- Pull handle on a sheet-steel cover that a utility technician takes off by hand, outdoors and often in gloves.
- Datum: the middle of the handle, on the cover's flat face.
- The cover is 1.5 mm thick and has four holes for 4 mm blind rivets, at 63.5 mm either side and 12.7 mm above and below the middle.
- Load: 150 N straight out, at the middle.
- The handle may stand up to 60 mm off the cover.
- 6,000 a year.

Gloved fingers need a smooth bar with room behind it, and the rivets need flat feet. One strip of steel gives both: 2 mm S355, blanked, then bowed and crowned in a press tool, and zinc plated. 6,000 a year carry the tools.

The handle is 147 mm long and stands 43 mm off the cover, within the 60 mm allowed. Under the grip 38 mm stay free at the edges. A finger in a work glove is about 25 mm thick, so a bow with shorter legs, 26 mm high and with 21 mm free, would miss the gloved hand by 4 mm. Each foot is 22 x 39 mm and takes two rivets, so the pull is spread over the thin cover.

The grip is 14 mm wide and crowned by 3 mm, which stiffens it. Its edges then face the fingers, so they are tumbled smooth. It narrows to 8.5 mm at the necks. Taken as a beam of 103 mm fixed at both feet, the 150 N give 1.9 N m at the root and about 1.4 N m at the neck. There 8.5 x 2 mm sees about 247 MPa, against a yield of 355. The cover's give makes the feet less than fixed, so a pull test must confirm it.

CAD program (CadQuery, mm):

```python
"""Handle."""

import math
import cadquery as cq

HANDLE_T, HANDLE_L, HANDLE_FOOT = 2, 147, (22, 39)
HANDLE_ARCS = [(5, 76), (143, -8), (26, -54)]  # radius and turn of the root, the leg and the shoulder; a last arc runs on to the crest, with 38 free under it for gloved fingers
HANDLE_GRIP, HANDLE_NECK, HANDLE_ROOT, HANDLE_CROWN = 14, 8.5, 13.5, 3
HANDLE_RIVETS = [(x, y) for x in (-63.5, 63.5) for y in (-12.7, 12.7)]
RIVET_HOLE = 4.1


def along_arc(start, heading, radius, turn):
    """The point reached from start after turning along an arc."""
    chord = 2 * radius * math.sin(math.radians(abs(turn) / 2))
    direction = math.radians(heading + turn / 2)
    return start[0] + chord * math.cos(direction), start[1] + chord * math.sin(direction)


def handle_stations(count=30):
    """Plane, width and crown from the left foot to the crest: flat and wide at the root, narrow at the neck, full at the grip."""
    start, heading = (HANDLE_FOOT[0] - HANDLE_L / 2, HANDLE_T / 2), 0
    path = cq.Workplane("XZ").moveTo(*start)
    for radius, turn in HANDLE_ARCS + [(None, -sum(turn for _, turn in HANDLE_ARCS))]:
        radius = radius or start[0] / math.sin(math.radians(turn))
        end = along_arc(start, heading, radius, turn)
        path = path.threePointArc(along_arc(start, heading, radius, turn / 2), end)
        start, heading = end, heading + turn
    bow, neck, stations = path.wire().val(), 0.2, []
    for k in range(count):
        s = k / (count - 1)
        if s < neck:
            width = HANDLE_NECK + (HANDLE_ROOT - HANDLE_NECK) * (1 - s / neck) ** 2
        else:
            width = HANDLE_NECK + (HANDLE_GRIP - HANDLE_NECK) * math.sin((s - neck) / (1 - neck) * math.pi / 2) ** 1.5
        plane = cq.Plane(origin=bow.positionAt(s), xDir=(0, 1, 0), normal=bow.tangentAt(s))
        stations.append((plane, width, HANDLE_CROWN * s * (2 - s)))
    return stations


def crowned_section(plane, width, crown):
    w, h = width / 2, HANDLE_T / 2
    return (
        cq.Workplane(plane)
        .bezier([(-w, h - crown), (0, h + crown), (w, h - crown)])
        .lineTo(w, -h - crown)
        .bezier([(w, -h - crown), (0, -h + crown), (-w, -h - crown)])
        .close()
        .val()
    )


foot_x = (HANDLE_L - HANDLE_FOOT[0]) / 2
foot = (
    cq.Workplane("XY")
    .center(-foot_x, 0)
    .rect(*HANDLE_FOOT)
    .extrude(HANDLE_T)
    .edges("|Z")
    .fillet(2.5)
)
rivet_holes = cq.Workplane("XY").pushPoints(HANDLE_RIVETS).circle(RIVET_HOLE / 2).extrude(HANDLE_T)

bow_half = cq.Solid.makeLoft([crowned_section(*station) for station in handle_stations()])
handle = (
    cq.Workplane(obj=bow_half)
    .union(foot)
    .mirror("YZ", union=True)
    .cut(rivet_holes)
)

result = handle
```
